- Carries the touch screen in the upper corner of a tube arch on a field robot.
- Datum: x from the arch's middle, z down from the underside of its top tube.
- Arch: 50.8 mm square tube; the leg's inner face is at x 534.6, and the inside of the bend has a radius of 149.6.
- Screen: 198 x 130, 1 kg, centre at x 325, z 100, four M4 threads on VESA 75.
- Its 9 mm cable leaves the lower edge and enters the leg at z 306. It must not swing loose.
- Users press with up to 200 N, at worst on the screen's lower edge at z 165.
- Sun, rain and vibration; 200 needed yearly.

Both tubes are within reach, so a flat plate welded into the corner needs no bracket. It is 3 mm S235, laser-cut, with its outer corner cut to the bend's 149.6 mm radius, and is coated with the arch.

Strength is checked as if only the top weld held. Its straight part is 171 mm long, and 200 x 165 / (171 x 3² / 6) gives 129 MPa. The weld along the leg lowers that.

Behind the screen the plate runs from x 214 down to z 226, so it backs the whole case. Beside the leg a tail goes on to z 329, because the cable enters at 306 and needs support until there.

Five pairs of 13 x 4 mm slots take cable ties along that way, with one slot on each side of the cable. At x 352, 400 and 500 the cable runs level. Upright slots side by side would lay the tie along it there and leave it free to swing, so these slots lie level, one 14 mm above the other: at z 204 and 218 for the first two pairs, which also leaves the cable room to bend below the screen, and at z 299 and 313 for the third. Where the cable drops, the slots are upright: at x 306 under the screen, and at x 422, z 253. At that height a pair nearer the leg, at x 512, would be 90 mm from the cable and hold nothing. Four 4.5 mm holes on a 75 mm square hold the screen.

CAD program (CadQuery, mm):

```python
"""Screen plate. Here z runs up from the ground, and the brief's z 0 lies at 1401.2; y runs from the middle of the arch's tubes, with the screen on the -y side."""

import cadquery as cq

SHEET = 3
ARCH = 50.8
ARCH_X = 560
ARCH_TOP = 1452
ARCH_BEND = 175
SCREEN_X = 325
SCREEN_Z = 1301
VESA = 75
SCREEN_PLATE_Y = 16
CLEAR = {3: 3.4, 4: 4.5, 5: 5.5, 6: 6.6, 8: 9, 10: 11, 12: 13.5, 16: 16.5}
SIDES = (1, -1)


def end_view(y):
    """Sketch in x and z; a negative amount extrudes toward +y."""
    return cq.Workplane("XZ", origin=(0, y, 0))


leg, top = ARCH_X - ARCH / 2, ARCH_TOP - ARCH

# a third number is that corner's own radius
shape = [(214, top), (214, 1175, 18), (378, 1175, 15), (414, 1072, 18), (leg, 1072), (leg, top, ARCH_BEND - ARCH / 2)]
plate = end_view(SCREEN_PLATE_Y).polyline([p[:2] for p in shape]).close().extrude(-SHEET)
for x, z, r in [p for p in shape if len(p) > 2]:
    corner = cq.selectors.NearestToPointSelector((x, SCREEN_PLATE_Y + SHEET / 2, z))
    plate = plate.edges(corner).fillet(r)

screws = (
    end_view(SCREEN_PLATE_Y)
    .center(SCREEN_X, SCREEN_Z)
    .rarray(VESA, VESA, 2, 2)
    .circle(CLEAR[4] / 2)
    .extrude(-SHEET)
)

ties = [(x + i * 7, z) for x, z in ((422, 1148), (306, 1210)) for i in SIDES]  # where the cable drops
level_ties = [(x, z + i * 7) for x, z in ((500, 1095), (400, 1190), (352, 1190)) for i in SIDES]  # where it runs level
drop_slots = end_view(SCREEN_PLATE_Y).pushPoints(ties).slot2D(13, 4, 90).extrude(-SHEET)
level_slots = end_view(SCREEN_PLATE_Y).pushPoints(level_ties).slot2D(13, 4).extrude(-SHEET)

result = plate.cut(screws).cut(drop_slots).cut(level_slots)
```
